A robot's hollow base is closed from below by a thin screwed cover, and the joint has to keep out hose water (IP66).
- The opening in the base is 176 mm across.
- Round it runs a flat step out to 189 mm in diameter.
- With the cover screwed home on its own metal seat, 1.0 mm remains between step and cover.
- Six M3 screws hold the cover on a 197 mm circle, outside the step. They are far apart, so the seal must need little force.
- The seal has to survive the cover being taken off for service.
- 400 a year.

The cover seats metal to metal, so the seal works in a fixed gap of 1.0 mm and can't be overtightened. What remains to choose is something soft enough not to bow a thin cover between screws about 100 mm apart.

Closed-cell EPDM foam does this, and takes up hardly any water. At 1.5 mm thick it is squeezed by a third.

The ring is 176 mm inside and 188.4 mm outside, so the sealing face is 6.2 mm wide. The 0.3 mm left at the rim lets it drop into the step without buckling. All screws lie outside it, so it needs no holes, and no screw is a leak path.

It is die cut from sheet. A simple steel-rule die is cheap enough for 400 a year.

CAD program (OpenSCAD, mm):

```openscad
// Base gasket.

$fn = 256;

GASKET_T = 1.5;
// radii of the base's opening and of the step round it; the gasket lies between them, inside the screws
FLOOR_OPENING = 88;
FLOOR_STEP = 94.5;

eps = 0.01;

module tube(inner, outer, z0, z1) {
    translate([0, 0, z0])
        difference() {
            cylinder(r = outer, h = z1 - z0);
            translate([0, 0, -eps])
                cylinder(r = inner, h = z1 - z0 + 2 * eps);
        }
}

module base_gasket() {
    tube(FLOOR_OPENING, FLOOR_STEP - 0.3, 0, GASKET_T);
}

base_gasket();
```
